Close the gear case of a small robot drive, and carry the outer bearings of its two gears. The origin is the wheel's axis in the case's joint face, z pointing out of the case.

- Case: x = -24.5 to 52.7, 55 wide, with a round room of 44.8 about the origin. M3 threads at x = 21 and 46, y = ±21; a 4 mm dowel at (46, 0).
- Wheel bearing, 15 x 24 x 5, sealed on both sides: z = -2 to 3. It needs 0.3 of end float outward. The wheel's stub, 10 across, passes out through you.
- Motor pinion's bearing, 6 x 19 x 6: at x = 25.2, z = 0.2 to 6.2. It must stay put when the motor is pulled.
- The wheel's face ends at z = -3.
- A coupling turns from z = 9.5 on.

The tooth force peaks at 630 N. Grease inside. Each robot has two such drives, so 3,000 a year.

Both bearings must line up with the case, so the seats and the locating faces are milled from one side in one clamping. 6061 flat bar suits that.

The plate is 8 thick, which leaves 1.5 to the coupling. A spigot 2 high and 44.76 across fits the wheel's room and centres the lid; the dowel stops it turning about that spigot.

The wheel's bearing has a 24 seat with its shoulder at z = 3.3, for the 0.3 of float. Tightening the lid then can't clamp the wheel's two bearings against each other. A 13 hole lets the stub out. The bearing's own seals keep the grease from that hole, and flange sealant closes the joint.

The pinion's bearing is pressed into 18.98, so it stays when the pinion slides out of it. That pocket is blind, with 1.4 of floor, and needs no seal. Between the two seats 3.7 of metal remains.

Four M3 heads sink into counterbores 3.2 deep, below the lid's face.

The part in CadQuery (millimetres):

```python
"""Wrist gear lid.

The origin is on the wheel's axis, but the case's joint face lies at z = -44, and z points into the case: the brief's z is -44 less the z used here.
"""

import cadquery as cq

CLEARANCE = {3: 3.4}
COUNTERBORE = {3: 6.5}
BALL_BEARING = {"626": (6, 19, 6)}
SLIP = 0.02
LEAD_IN = 0.5
PRESS = 0.02  # off the diameter of a seat that holds a ball bearing
END_FLOAT = 0.3  # between one outer ring and its shoulder, so that a cover's screws don't clamp a gear's two ball bearings

MOTOR_FLATS = 55
DRIVE_SPAN = 0.6 * (72 + 12) / 2
CASE_END = -44
LID_END = -52
CASE_LOBE = 24.5
WHEEL_ROOM = 44.8
CASE_FOOT = DRIVE_SPAN + MOTOR_FLATS / 2
CASE_PLAN = [(-CASE_LOBE, -25.8), (6, -25.8), (14, -27.5), (CASE_FOOT, -27.5), (CASE_FOOT, 27.5), (14, 27.5), (6, 25.8), (-CASE_LOBE, 25.8)]
LID_DOWEL = (46, 0)
LID_SCREWS = [(x, y) for x in (21, 46) for y in (-21, 21)]


def bored(x, steps):
    """A stepped bore's tool under the spigot's face: (diameter, depth), and for a fitting seat its lead-in as a third figure."""
    profile, level = [(0, 0)], 0
    for diameter, depth, *lead_in in steps:
        if lead_in:
            profile.append((diameter / 2 + lead_in[0], level))
            profile.append((diameter / 2, level - lead_in[0]))
        else:
            profile.append((diameter / 2, level))
        profile.append((diameter / 2, -depth))
        level = -depth
    profile.append((0, level))
    return (
        cq.Workplane("XZ", origin=(x, 0, CASE_END + 2))
        .polyline(profile)
        .close()
        .revolve(360, (0, 0, 0), (0, 1, 0))
    )


lid = (
    cq.Workplane("XY", origin=(0, 0, LID_END))
    .polyline(CASE_PLAN)
    .close()
    .extrude(CASE_END - LID_END)
)
lid = lid.edges("|Z and <X").fillet(24)
lid = lid.edges("|Z").filter(lambda e: abs(e.Center().x - 6) < 0.1).fillet(10)
lid = lid.edges("|Z").filter(lambda e: e.Center().x > 10).fillet(6)

spigot = (
    cq.Workplane("XY", origin=(0, 0, CASE_END))
    .circle(WHEEL_ROOM / 2 - SLIP)
    .extrude(2)
    .faces(">Z")
    .edges()
    .chamfer(LEAD_IN)
)
lid = lid.union(spigot)

lid = lid.cut(bored(0, [(24, 5 + END_FLOAT, LEAD_IN), (20, 5.5 + END_FLOAT), (13, 10)]))
lid = lid.cut(bored(DRIVE_SPAN, [(24, 2), (BALL_BEARING["626"][1] - PRESS, 8.2, LEAD_IN), (14, 8.6)]))

lid = (
    lid.faces("<Z")
    .workplane(origin=(0, 0, LID_END))
    .pushPoints([LID_DOWEL])
    .hole(4)
)
lid = (
    lid.faces("<Z")
    .workplane(origin=(0, 0, LID_END))
    .pushPoints(LID_SCREWS)
    .cboreHole(CLEARANCE[3], COUNTERBORE[3], 3.2)
)

result = lid
```
